- Closes the inner side of a hub-motor wheel, carries the bearing that locates the wheel along its axle, and turns the encoder's magnetic ring.
- Datum: tyre's middle plane; inward is negative.
- Rim: bore 116, end face at -17.5, outside 132; six M3 threads, 8 deep, on a 124 mm circle.
- Bearing: 35 x 10, from -27.5 to -17.5, outer ring turning, held both ways. The standing spacer behind it is 22 across.
- Encoder ring: 50 outside, 40 inside, 2 thick, from -14.5 to -12.5. It must run true, 0.8 from a standing head.
- Suspension arm: face at -33, standing still.
- Loads on the bearing: 570 N radial, 220 N along the axle either way.
- Surroundings: spray from wet floors.
- Quantity: 600 a year.

The encoder reads true only if its ring shares the bearing's axis, and the motor's air gap depends on the rim doing the same. So the rim's spigot (115.96), the ring's spigot (39.96) and the bearing seat (34.98) are all turned in one chucking, from 6061-T6.

The bearing presses in against a shoulder at -27.5, which takes side load one way. A circlip of 1.5 in a groove of 37 x 1.6 takes it the other way. The shoulder's 30 mm hole clears the standing spacer by 4 all round. The cover has no seal of its own there, and through an open bearing spray would reach the encoder behind it. So the bearing is a 6003-2RS, with a rubber seal on each side, in the same size. These seals turn, and reach further in than the spacer's 22, which could rub on the nearer one: the spacer still needs a chamfer of 1 at the bearing, which brings its end to 20 across.

The disc is 4 mm thick at the screws and 7 inside the spigot. A boss 44 across surrounds the bearing with 4.5 mm of wall. It ends at -29.5, which leaves 3.5 to the arm.

Six clearance holes of 3.4 leave the centring to the spigot. Powder coating protects its outer side from wet floors. The inner side, with the spigots, the bearing seat, the groove and the face that meets the rim, is masked: a coat of 0.06 would bring the rim's spigot to 116.08, too big for the bore of 116. The model is drawn to the bare metal, and a comment in it calls for the coating and its masking.

The model, in FreeCAD:

```python
"""Wheel cover. Centres in the rim by its spigot and holds the inner bearing between a shoulder and a circlip; a second spigot centres the encoder's ring."""

import math
import FreeCAD as App
import Part
from FreeCAD import Vector

TYRE_W = 43
RIM_D = 132
RIM_BORE = 116
COVER_T = 4
COVER_PCD = 124
COVER_SCREWS = 6
COVER_FACE = -14.5
BEARING_D = 35  # bearing 6003-2RS, whose seals keep spray from the encoder
BEARING_W = 10
BEARING_Z = (-27.5, 21)
BEARING_SEAT = BEARING_D - 0.02
BEARING_RELIEF = 30
CIRCLIP_GROOVE = (37, 1.6)
CIRCLIP_Z = BEARING_Z[0] + BEARING_W
ENCODER_RING = (50, 40, 2)
CLEAR = {3: 3.4, 4: 4.5, 5: 5.5, 6: 6.6, 8: 9}  # clearance holes, ISO 273


def polar(r, degrees, z=0):
    return Vector(r * math.cos(math.radians(degrees)), r * math.sin(math.radians(degrees)), z)


def turned(profile):
    """A round piece about z from its (radius, z) corners."""
    points = [Vector(x, 0, z) for x, z in profile]
    face = Part.Face(Part.makePolygon(points + points[:1]))
    return face.revolve(Vector(0, 0, 0), Vector(0, 0, 1), 360)


RIM_Z = COVER_T - TYRE_W / 2
COVER_HOLES = [polar(COVER_PCD / 2, k * 360 / COVER_SCREWS, RIM_Z - COVER_T - 1) for k in range(COVER_SCREWS)]

r, spigot, seat, relief, back = RIM_D / 2 - 0.5, RIM_BORE / 2 - 0.02, BEARING_SEAT / 2, BEARING_RELIEF / 2, -TYRE_W / 2
floor, face, pilot = BEARING_Z[0], COVER_FACE, ENCODER_RING[1] / 2 - 0.02
top, (groove, wide) = face + ENCODER_RING[2], CIRCLIP_GROOVE
# Bare metal sizes: the outer side is powder coated, the inner side and the face that meets the rim are masked
part = turned([
    (relief, floor - 2), (21, floor - 2), (22, floor - 1), (22, back), (r, back), (r, RIM_Z), (spigot, RIM_Z), (spigot, face - 0.5), (spigot - 0.5, face),
    (pilot, face), (pilot, top - 0.5), (pilot - 0.5, top), (seat + 0.5, top), (seat, top - 0.5), (seat, floor), (relief, floor),
])
part = part.cut(Part.makeCylinder(groove / 2, wide, Vector(0, 0, CIRCLIP_Z)))
part = part.cut([Part.makeCylinder(CLEAR[3] / 2, COVER_T + 2, place) for place in COVER_HOLES])

result = part
Part.show(result)
```
